Two of these join the front and rear boards of a table-top spinning wheel, which stand 323 mm apart, and form the sides of its electronics box. Measured from the table, each rail must stay 10 mm clear of it and rise a little above a lift-out deck whose top is at 78. The deck's 10 mm square support strip is glued to the rail's inner face, with its top at 72. A 6 mm bottom board, its underside at 14.5, has to be held along both sides without screws. The end boards have 6 mm dowels at heights 33 and 65, on the middle of the rail's thickness, which reach 20.5 mm into the rail. A hand leaning on the machine with 100 N must not rack the frame. 600 a year, left and right together.

At 600 a year I want one rail for both sides. It is the same from end to end, so the left one is the right one turned round.

Birch plywood 15 mm thick takes a 6 mm dowel in its edge with 4.5 mm of wood on each side. The rail is 323 long and 70 high, so it stands from 10 to 80 above the table and borders the deck by 2 mm. Two dowels at each end, 32 mm apart in height, resist racking. Their holes are 22 deep, which leaves room for glue beyond the dowels' 20.5.

The bottom board slides into a groove along the whole inner face, 6.5 wide and 6 deep, starting 4.5 above the lower edge. It leaves 9 mm of wood behind it. The router cuts the outline and the groove from one face, a jig guides the dowel holes, and the rail is varnished, except on its ends, in the holes and groove, and where the deck's strip sits, 52 to 62 above the lower edge: these stay bare for the glue.

CAD program (CadQuery, mm):

```python
"""Rail, lying on its outer face: y runs up from its lower edge, which is 10 mm above the table, and z toward its inner face."""

import cadquery as cq

PLY, BOARD = 15, 6  # birch plywood: uprights and rails; deck, bottom and control panel
FOOT_H = 10
REAR_Y = 338  # inner face of the rear upright
RAIL_X, RAIL_H, RAIL_L = 81, 70, REAR_Y - PLY  # RAIL_X: inner face
PLAY = 0.5
GROOVE_UP, GROOVE_W, GROOVE_DEEP = 4.5, BOARD + PLAY, 6  # holds the bottom
DOWEL_D = 6
DOWEL_EDGE = 22
DOWELS = [(side * (RAIL_X + PLY / 2), z) for side in (1, -1) for z in (33, 65)]


def drill(body, d, depth, at, along):
    """A hole that enters at a point, in any direction."""
    return body.cut(cq.Workplane(cq.Plane(origin=at, normal=along)).circle(d / 2).extrude(depth))


RAIL_HOLES = [((end * RAIL_L / 2, z - FOOT_H, PLY / 2), (-end, 0, 0)) for end in (1, -1) for _, z in DOWELS[:2]]

rail = (
    cq.Workplane("XY")
    .box(RAIL_L, RAIL_H, PLY, centered=(True, False, False))
    .cut(
        cq.Workplane("XY", origin=(0, GROOVE_UP, PLY - GROOVE_DEEP))
        .box(RAIL_L, GROOVE_W, GROOVE_DEEP, centered=(True, False, False))
    )
)
for at, along in RAIL_HOLES:
    rail = drill(rail, DOWEL_D, DOWEL_EDGE, at, along)

result = rail
```
